While our robot works in the pool, its charging socket must stay closed. The owner takes this cap out by hand before each charge and pushes it back with wet fingers.

Measure from the top of the socket's rim. The opening is 7 x 13 mm with corners of 1.5 mm radius, and 5.2 mm deep down to the contacts' face. The rim is 11 x 17 mm outside. On one side it has a notch 1.8 mm wide and 1 mm deep, through which water gets in. A 1 mm tether cord has to be tied to the cap.

At 2 m depth the water presses on it with 0.2 bar. It should come out with 10 to 20 N. It sees chlorine, salt, sun and water at 35 °C, for years. There is one per robot, 30,000 a year.

The cap has to give way by hand and still seal after years of sun and chlorine. EPDM stands both, and pressing it in a rubber mould gives the plug's undercut, which simply strips out.

The plug is 4.4 mm long, so it stays off the contacts. Its neck is 6.8 x 12.8 mm and goes in freely. A single bead, 7.7 x 13.7 mm, is squeezed 0.35 mm a side and does the sealing. It sits 2.2 to 2.9 mm down, well below the notch. Below it the plug narrows to 6 x 12 mm and finds its way in.

A solid plug would be too stiff, so a pocket of 4.2 x 10.2 mm hollows it, open at the bottom. I expect about 15 N to pull it out, to be tested.

The head, 9 x 15.4 mm, rests on the rim, and the 0.2 bar only presses it down. A tab stands up for two fingers, with a 3.2 mm hole for the tether.

CAD program (CadQuery, mm):

```python
"""Socket cap. z = 0 bears on the socket's rim."""

import cadquery as cq

DRAFT = 1
SOCKET_L, SOCKET_W, CAP_EYE = 13, 7, 7.5


def cap_hollow():
    return (
        cq.Workplane("XY", origin=(0, 0, -4.4))
        .sketch()
        .rect(SOCKET_W - 2 * 1.4, SOCKET_L - 2 * 1.4)
        .vertices()
        .fillet(0.8)
        .finalize()
        .extrude(4.4 + 2, taper=DRAFT)
    )


x, y = SOCKET_W / 2, SOCKET_L / 2


def ring(grow, z):
    a, b = x + grow, y + grow
    wire = cq.Wire.makePolygon(
        [cq.Vector(-a, -b, z), cq.Vector(a, -b, z), cq.Vector(a, b, z), cq.Vector(-a, b, z)],
        close=True,
    )
    return wire.fillet2D(1.5 + grow, wire.Vertices())


cap = (
    cq.Workplane("XY")
    .rect(2 * (x + 1), 2 * (y + 1.2))
    .extrude(4.5)
    .edges("|Z")
    .fillet(1)
)

# a hollow plug that seals on one bead, and comes out with about 15 N
plug = cq.Solid.makeLoft(
    [ring(-0.1, 0), ring(-0.1, -1.6), ring(0.35, -2.2), ring(0.35, -2.9), ring(-0.5, -4.4)],
    True,
)
cap = cap.union(cq.Workplane(obj=plug)).cut(cap_hollow())

eye = (
    cq.Workplane("XZ")
    .moveTo(-3.6, 4)
    .lineTo(3.6, 4)
    .lineTo(3.6, CAP_EYE)
    .threePointArc((0, CAP_EYE + 3.6), (-3.6, CAP_EYE))
    .close()
    .extrude(2.8, both=True)
)
cap = cap.union(eye)
cap = cap.cut(cq.Workplane("XZ").center(0, CAP_EYE).circle(3.2 / 2).extrude(4, both=True))

result = cap
```
